300,000 of these a year carry 85 A, the average of half-sine pulses, up through the seal of a power diode, from a flexible copper strap to the outer terminal. Measured from the diode's mounting face, the strap offers a flat top at 7.3 mm, 6 mm wide and rounded to a 3 mm radius about the axis; a seal tube of 2.4 mm bore runs from 8.5 to 11.2 mm and must not be touched; above it the terminal has a 2.2 mm blind socket that ends at 17 mm. Once the terminal is on, it is squeezed flat from 13.5 mm upwards, leaving a slot 0.5 mm thick and 4.3 mm wide at 15.7 mm, and the contact must form there.

The job is conduction through a narrow hole, and the top must flow when the terminal is squeezed, so the material is soft OFHC copper, silver-plated for the contact.

A 2 mm round leaves 0.2 mm a side in the seal tube and 0.1 mm in the socket. At 3.1 mm² it averages 27 A/mm², but the heat follows the pulses' rms value, 85 × π/2 = 134 A or 42.5 A/mm². That makes some 1.2 W, which a lead under 10 mm long can shed through its ends: even through one end alone, it warms by only about 5 K.

The same 3.1 mm² would be a poor joint on the strap, so the lower end is headed to a foot 3.6 mm across and 0.7 mm thick, with 10 mm² to braze. The foot's top is 0.5 mm below the tube. Heading from wire forms it without waste.

From 13.5 mm the squeeze changes the round to a flat 0.5 mm thick, which fills the terminal's slot up to 17 mm.

CAD program (CadQuery, mm):

```python
"""Inner lead. Heights count from the seat."""

import cadquery as cq

NEST_Z = 2.6
LOWER_T = 0.5
DIE_T = 0.3
UPPER_T = 0.8
DIE_Z = NEST_Z + LOWER_T
UPPER_Z = DIE_Z + DIE_T
STRAP_Z = UPPER_Z + UPPER_T
STRAP_T = 0.5
STRAP_R = 0.4
STRAP_H = 3 * STRAP_T + 4 * STRAP_R
LEAD_Z = STRAP_Z + STRAP_H
SOCKET_Z = 17
SKIN = 0.25
SHOULDER_Z, CREASE_Z, EYE_Z, TIP_Z = 13.5, 15.7, 21, 25.4
SHOULDER_W, CREASE_W, EYE_W, TIP_W = 2.5, 4.8, 6.5, 5.6  # width of the terminal's flat at those heights; the lead's is 2 * SKIN less
FLAT_T = 1
FLAT_EDGE_R = 0.45
SHOULDER = (0, 0, 0), (0.4, 0.1, 0.08), (0.75, 0.4, 0.45), (1, 0.8, 1.1)  # shares of rise, spread and squeeze from round to flat
LEAD_D, FOOT_D, FOOT_T = 2, 3.6, 0.7


def crimp(d, inset, top):
    """A round of diameter d from the shoulder up to `top`, as the crimp leaves it, `inset` under the terminal's skin."""
    t = FLAT_T - 2 * inset
    sections = [
        cq.Workplane("XY", origin=(0, 0, SHOULDER_Z + rise * (CREASE_Z - inset / 2 - SHOULDER_Z)))
        .ellipse((d + spread * (CREASE_W - 2 * inset - d)) / 2, (d - squeeze * (d - t)) / 2)
        .val()
        for rise, spread, squeeze in SHOULDER
    ]
    crimped = cq.Workplane(obj=cq.Solid.makeLoft(sections))

    edge = [
        (SHOULDER_W / 2 - inset, SHOULDER_Z),
        (CREASE_W / 2 - inset, CREASE_Z),
        (EYE_W / 2 - inset, EYE_Z),
        (TIP_W / 2 - inset, TIP_Z),
    ]
    other_edge = [(-x, z) for x, z in reversed(edge)]
    flat = (
        cq.Workplane("XZ", origin=(0, t / 2, 0))
        .moveTo(*edge[0])
        .spline(edge[1:], includeCurrent=True)
        .lineTo(*other_edge[0])
        .spline(other_edge[1:], includeCurrent=True)
        .close()
        .extrude(t)
        .edges("%BSPLINE")
        .fillet(FLAT_EDGE_R - inset)
    )
    above = cq.Workplane("XY", origin=(0, 0, top)).box(2 * EYE_W, 2 * EYE_W, TIP_Z, centered=(True, True, False))
    return crimped.union(flat).cut(above)


lead = (
    cq.Workplane("XY", origin=(0, 0, LEAD_Z))
    .circle(FOOT_D / 2)
    .extrude(FOOT_T)
    .union(cq.Workplane("XY", origin=(0, 0, LEAD_Z)).circle(LEAD_D / 2).extrude(SHOULDER_Z - LEAD_Z))
    .union(crimp(LEAD_D, SKIN, SOCKET_Z))
)

result = lead
```
